On each side of a spraying quadcopter two parallel legs, 18 mm in diameter with axes 128 mm apart, run down to a skid. A cross member joins them above the skid; design that member, 600 a year.

Datum: midway between the legs. At each end a clamp with an 18 mm bore grips it, from the leg's surface to 35 mm from the leg's axis. A third clamp with the same bore sits 14 mm off the middle and ties this side to the other, so that the legs cannot splay. In a 4 g landing with a full tank it pulls sideways with 260 N. The clamps pinch by friction and can be set anywhere along the member. Stubble, wet soil and pesticide touch it daily.

The clamps fix the outside at 18 mm, so material, wall and ends are left to choose. With 260 N acting 14 mm off the middle of a 128 mm span, the bending is 260 x 50 x 78 / 128 = 7.9 N m. A wall of 1 mm gives a section modulus of 215 mm³ and a stress of 37 MPa, far below the 240 MPa or so at which 6061-T6 yields. A thinner wall would also carry the bending, but would dent sooner under the clamps.

The length is 110 mm, exactly the gap between the legs' surfaces. Both ends meet the legs, so each clamp grips over its full depth.

It is sawn square from drawn tube and anodised against soil and chemicals. I drill no holes: the clamps hold by friction, and a plain tube can be replaced from stock in the field.

The part in FreeCAD (millimetres):

```python
"""Rung. It runs along X from one end at x = 0; the datum midway between the legs is at x = 55."""

import FreeCAD as App
import Part
from FreeCAD import Vector

LEG_D = 18
LEG_WALL = 1
LEG_Y = 64
OUT = Vector(1, 0, 0)

RUNG_L = 2 * LEG_Y - LEG_D
d = LEG_D
wall = LEG_WALL
length = RUNG_L

rod = Part.makeCylinder(d / 2, length, Vector(0, 0, 0), OUT)
bore = Part.makeCylinder(d / 2 - wall, length, Vector(0, 0, 0), OUT)

result = rod.cut(bore)
Part.show(result)
```
